On a pump shaft, a snap ring of round wire holds the seal's spring-loaded driver in place during assembly. This part must keep that wire from jumping out and pass the shaft nut's clamping force from the last impeller to the driver.
- Shaft: 11.9 mm, with two flats.
- Wire: 1 mm thick, 13 mm outside when seated, in an 11 mm groove directly against the driver's face.
- Driver: a flat disc 19 mm across.
- Clamping force: an M8 nut at 8 N m, about 5 kN.
- It sits in drinking water.
- Quantity: 20,000 a year.

Clamping and trapping can share one plain ring, turned from 304: 18 mm outside, 12 mm bore and 2.5 mm long.

A recess in the driver's side, 13.3 mm across and 1.4 mm deep, drops over the wire. The wire can then spread by only 0.15 mm on the radius. It sits 0.45 mm deep in its groove, so 0.25 mm stays engaged even if the ring sits 0.05 mm off centre. The recess is 0.4 mm deeper than the wire is thick, so the nut's force goes through the ring's face and never through the wire.

The recessed face keeps 115 mm² of contact, and 5 kN on it is 43 MPa. Behind the recess, 1.1 mm of metal remains round the bore. With a round bore the ring slides over the flats at any angle and needs no aligning.

The part in OpenSCAD (millimetres):

```openscad
// Stop ring. Shuts in the wire ring that holds the seal's spring down, and passes the nut's clamp on to the driver.

$fn = 96;

HUB_D = 12;
STOP_D = 18;
STOP_L = 2.5;
STOP_RECESS = [6.65, 1.4];  // radius, depth
eps = 0.01;

module make_ring(d, hole, length) {
    linear_extrude(length)
        difference() {
            circle(d = d);
            circle(d = hole);
        }
}

difference() {
    make_ring(STOP_D, HUB_D, STOP_L);
    translate([0, 0, -eps])
        cylinder(r = STOP_RECESS[0], h = STOP_RECESS[1] + eps);
}
```
